- Upper half of a drone rotor's hub. Two blades must swing freely between it and the lower half.
- Datum: the rotor axis and the lower half's top face, on which the blades lie.
- A central boss of the lower half reaches 2.4 mm above that face and carries this part.
- Blade pivots: 6.2 mm either side of the axis. The blades' roots are 2.2 mm thick, with 3.2 mm bores.
- At each pivot a 1.4 mm tapping screw comes up through the lower half, with 3 mm of thread above the face.
- A screw with a 2.7 mm head must pass down the rotor axis from above.
- Each blade pulls outward with about 9.5 N at 8,400 rpm.
- Customers take it apart to change a blade.
- 800,000 a year.

Tightening the screws must never pinch the blades. So the plate carries its own pivots: two 3.0 mm posts, 2.4 mm long, which bottom on the lower half. The screws pull post against face, and each 2.2 mm root keeps 0.2 mm of room.

The plate is 1.6 mm thick. Post and plate together give 4.0 mm, enough for a 3.5 mm pilot that takes the 3 mm of thread and leaves a closed top with no screw in view. A post's section is about 6 mm² round its pilot, so 9.5 N of blade pull shears it at only 1.6 MPa. Plain ABS is enough and holds a tapping screw through a few blade changes.

In plan it is a slot shape, 19.6 x 7.2 mm, just covering the pivots, with its upper edge rounded by 0.4 mm. A 2.9 mm hole in the middle passes the screw's head. It is moulded with simple core pins and no slides.

The model, in build123d:

```python
"""Hub plate. The rotor axis is x = y = 0; the lower half's top face lies at z = 7.1."""

import math
from build123d import *

DRAFT = 0.6
PLAY = 0.1
UP = 1
SIDES = (1, -1)
PILOT_D = 1.1
PILOT_DEPTH = 4.6
HUB_W, PIVOT_AT, PIVOT_D, HUB_HOLE_D = 7.2, 6.2, 3.0, 2.9
HUB_TOP = 7.1
PLATE_BOTTOM = 9.5
PLATE_TOP = 11.1
PIVOT_PILOT = 3.5


def pin(d, root, tip, x=0.0, y=0.0, angle=DRAFT):
    """A round boss, or the core pin of a hole, d across at its root."""
    length = abs(tip - root)
    axis = Plane(origin=(x, y, root), x_dir=(1, 0, 0), z_dir=(0, 0, tip - root))
    return Solid.make_cone(d / 2, d / 2 - length * math.tan(math.radians(angle)), length, axis) if angle else Solid.make_cylinder(d / 2, length, axis)


def hole(d, z0, z1, x=0.0, y=0.0):
    return pin(d, z0, z1, x, y, angle=0)


def pilot(x, y, mouth, way, depth=PILOT_DEPTH):
    return pin(PILOT_D + PLAY / 2, mouth, mouth + way * depth, x, y)


with BuildPart() as part:
    with BuildSketch(Plane.XY.offset(PLATE_BOTTOM)):
        SlotCenterToCenter(2 * PIVOT_AT, HUB_W)
        Circle(HUB_HOLE_D / 2, mode=Mode.SUBTRACT)
    extrude(amount=PLATE_TOP - PLATE_BOTTOM)
    fillet(part.faces().sort_by(Axis.Z)[-1].outer_wire().edges(), 0.4)
    for side in SIDES:
        add(hole(PIVOT_D, HUB_TOP, PLATE_BOTTOM, side * PIVOT_AT))
        add(pilot(side * PIVOT_AT, 0, HUB_TOP, UP, PIVOT_PILOT), mode=Mode.SUBTRACT)

result = part.part
```
